The motor leads of a steered drive unit hang in a free arch, and its fixed end needs holding. Please design the holder; one per truck, 200 a year.

Datum is the point on the deck's top straight below the clamped leads. There they run upright.
- The clamp is a standard block, 50 wide and 30 high, with two M6 screws 33 apart. Its middle is 219 above the deck, and its back face lies 18 behind the leads' axis.
- A round guide, 52 across, stands 14 high on the deck, 42 to the right and 9 in front of the datum.
- Behind, the pump's breather begins at 77.

The arch itself pulls little, but allow for a fitter's tug of 100 N at the clamp. The deck is 20 mm steel.

An angle does it: one upright leg for the clamp and one foot on the deck, laser cut from 5 mm S235 and bent once.

The foot turns backward, because a forward one would run into the round guide. It ends 56 behind the leads, short of the breather. Two M6 screws hold it to the deck.

The leg is as wide as the clamp, 50, and 234 high, level with the clamp's upper edge. The tug puts 100 N x 219 mm = 22 N m on the bend. A section of 50 x 5 has 208 mm³, so that is 105 MPa, and the top gives about 3 mm.

The clamp's two holes are threaded M6 in the leg, so no nuts have to be held from behind, where the pump stands.

The model, in FreeCAD:

```python
"""Loom stay. Stands on the deck, and carries the loom's fixed clamp on its front.

x = 0 is the stay's middle, y runs backward and z up. The brief's datum lies at x = -0.16, y = LOOM_Y = -219.35, z = DECK_TOP = 331."""

import math
import FreeCAD as App
import Part
from FreeCAD import Vector

SIDES = (-1, 1)
UP = Vector(0, 0, 1)
AHEAD = Vector(0, -1, 0)
CLEAR = {3: 3.4, 4: 4.5, 5: 5.5, 6: 6.6, 8: 9, 10: 11, 12: 13.5}  # clearance holes
DECK_FOOT = 311
DECK_T = 20
DECK_TOP = DECK_FOOT + DECK_T
STEER_Y = -165
CLAMP_W = 30
CLAMP_L = 50
CLAMP_RISE = 18
CLAMP_PITCH = 33
LOOM_TURN = -15
LOOM_REACH = 210
LOOM_CLAMP_Z = 550
LOOM_X = LOOM_REACH * math.cos(math.radians(LOOM_TURN))
LOOM_Y = STEER_Y + LOOM_REACH * math.sin(math.radians(LOOM_TURN))
LOOM_STAY_T, LOOM_STAY_W, LOOM_STAY_X, LOOM_STAY_Y = 5, CLAMP_L, round(LOOM_X), LOOM_Y + CLAMP_RISE
LOOM_STAY_SCREWS = [(LOOM_STAY_X + s * 14, round(LOOM_STAY_Y) + 22) for s in SIDES]


def outline(*corners):
    """A face through (y, z) corners; a third number rounds that corner."""
    points = [Vector(0, c[0], c[1]) for c in corners]
    turns = []
    for k, c in enumerate(corners):
        p = points[k]
        if len(c) > 2 and c[2]:
            r = c[2]
            a = (points[k - 1] - p).normalize()
            b = (points[(k + 1) % len(points)] - p).normalize()
            half = a.getAngle(b) / 2
            middle = p + (a + b).normalize() * (r / math.sin(half) - r)
            turns.append((p + a * (r / math.tan(half)), middle, p + b * (r / math.tan(half))))
        else:
            turns.append((p,))
    edges = []
    for turn, following in zip(turns, turns[1:] + turns[:1]):
        if len(turn) == 3:
            edges.append(Part.Arc(*turn).toShape())
        edges.append(Part.LineSegment(turn[-1], following[0]).toShape())
    return Part.Face(Part.Wire(edges))


def folded(path, t, r):
    """Section of a sheet: path is its outer face, the metal lies on the left, r is the inner bend radius."""
    points = [Vector(0, y, z) for y, z in path]
    ways = [(b - a).normalize() for a, b in zip(points, points[1:])]
    outer, inner = [], []
    for k, p in enumerate(points):
        a, b = ways[max(k - 1, 0)], ways[min(k, len(ways) - 1)]
        q = p + Vector(0, -a.z - b.z, a.y + b.y) * (t / (1 + a.dot(b)))
        bend = 0 < k < len(ways)
        outer.append((p.y, p.z, bend * (r + t)))
        inner.append((q.y, q.z, bend * r))
    return outline(*outer, *reversed(inner))


def bores(d, depth, way, *places):
    """Flat-bottomed holes, each from its place inward."""
    return [Part.makeCylinder(d / 2, depth, place, way * -1) for place in places]


section = folded([(LOOM_STAY_Y, LOOM_CLAMP_Z + CLAMP_W / 2), (LOOM_STAY_Y, DECK_TOP), (LOOM_STAY_SCREWS[-1][1] + 16, DECK_TOP)], LOOM_STAY_T, LOOM_STAY_T)
stay = section.translated(Vector(-LOOM_STAY_W / 2, 0, 0)).extrude(Vector(LOOM_STAY_W, 0, 0))
holes = bores(CLEAR[6], LOOM_STAY_T, UP, *[Vector(x - LOOM_STAY_X, y, DECK_TOP + LOOM_STAY_T) for x, y in LOOM_STAY_SCREWS])
holes += bores(6, LOOM_STAY_T, AHEAD, *[Vector(LOOM_X + s * CLAMP_PITCH / 2 - LOOM_STAY_X, LOOM_STAY_Y, LOOM_CLAMP_Z) for s in SIDES])
stay = stay.cut(holes)

result = stay
Part.show(result)
```
